- Upright at each front corner of a bench rig that grips a 330 mm ball under a roller. Heights are from the bench.
- Every connector on it has a 21.7 mm bore and slides on from an end of the post.
- Corner connector: 0 to 38 mm. Arm connector: 38 to 76 mm. Rail connector: 252 to 290 mm, and on the right post one more at 173 to 211 mm.
- Roller support: 334 to 372 mm, its two fixing points at 340 and 353 mm. The roller's axis is at 348 mm, 26 mm ahead of the post.
- Load on each post at the roller: 40 N up and 40 N fore or aft.
- The arm connector tips the post forward with up to 13 N m, at a time when the roller's load is at most a quarter of that above.
- The upper connectors must be able to move to new heights.
- Indoors, dry. Two needed, once.

The 21.7 mm bores suit half-inch schedule 40 PVC pipe, 21.34 mm outside with a 2.77 mm wall. It is cheap, and self-drilling screws bite anywhere in it. So the post is a plain sawn length with no holes: a hole drilled in advance would fix a height that has to stay open.

It is 360 mm long. That puts 7 mm of pipe above the upper fixing point at 353 mm, and the end stays inside the roller support.

For strength I ignore the help of the rails and treat the post as fixed in the middle of the arm connector, at 57 mm. The roller's moment is 40 × 291 + 40 × 26 = 12.7 N m. The worst case is the arm's 13 N m with a quarter of that, 16.2 N m. With a screw hole in the front and rear walls the section modulus falls from 667 to about 490 mm³, so the stress is 33 MPa. PVC takes that for short loads.

CAD program (CadQuery, mm):

```python
"""Front post."""

import cadquery as cq

PIPE_D = 21.34
PIPE_WALL = 2.77
FRONT_POST = 360

result = (
    cq.Workplane("XY")
    .circle(PIPE_D / 2)
    .circle(PIPE_D / 2 - PIPE_WALL)
    .extrude(FRONT_POST)
)
```
